- Braces a roller bracket on a lift carriage, so that the roller's side force reaches a cross beam instead of bending the carriage's side plate.
- Datum: the side plate's outer face and the bracket's front face, which stands square to it and is 90 mm wide.
- The cross beam lies behind the side plate, which is 25 mm thick, from 120 to 260 mm in front of the bracket.
- The roller's middle plane is 18.5 mm in front of the bracket. Its peak force of 41 kN acts outward, square to the side plate, and comes and goes with the load.
- Two ribs share each roller, 58 and 145 mm from its axis, both on the same side of it. The roller's radius is 45 mm.
- Indoor use, 96 a year.

Forty-one kilonewtons act 101.5 mm beyond the cross beam's nearer wall, a moment of 4.2 kN m. The rib has to carry that along the side plate and let it fade out over the beam.

It is a flat plate of S355, laser-cut 15 mm thick and welded to side plate and bracket. It is 90 mm deep at the bracket, the bracket's full width, and keeps that depth to 140 mm, past the beam's near wall. The two ribs don't share the force evenly, as both lie on the same side of the roller. Were they its only hold, the nearer would take 41 × 145 / 87 = 68 kN, or 6.9 kN m at the beam's near wall, and the other 27 kN the opposite way. Alone, the nearer rib has 15 × 90² / 6 = 20,250 mm³ and would see about 340 MPa, almost S355's yield. Welded to the side plate, it works with a strip of that plate 50 mm wide, which makes 43,000 mm³ and 161 MPa. That holds the peak 2.2 times over; with no count of load cycles given, it doesn't prove a fatigue life.

Over the beam the depth tapers to 20 mm at 260 mm, level with the beam's far wall, so the rib doesn't end abruptly. At 15 mm thick, the nearer rib clears the roller by 5.5 mm.

The model, in CadQuery:

```python
"""Horn rib. Leads a side roller's force from its bracket, the horn, into a cross beam.

x = 0 is the side plate's outer face, y = HORN_Y the bracket's front face, and z = 0 the middle of the rib's thickness.
"""

import cadquery as cq

CROSS_W = 140
CROSS_Y = 2150
HORN_Y = 2340
HORN_D = 90
HORN_RIB_T = 15


def both(size, middle=0):
    return middle - size / 2, middle + size / 2


front, back = both(CROSS_W, CROSS_Y)
result = (
    cq.Workplane("XY")
    .workplane(offset=-HORN_RIB_T / 2)
    .polyline([(0, front), (20, front), (HORN_D, back - 20), (HORN_D, HORN_Y), (0, HORN_Y)])
    .close()
    .extrude(HORN_RIB_T)
)
```
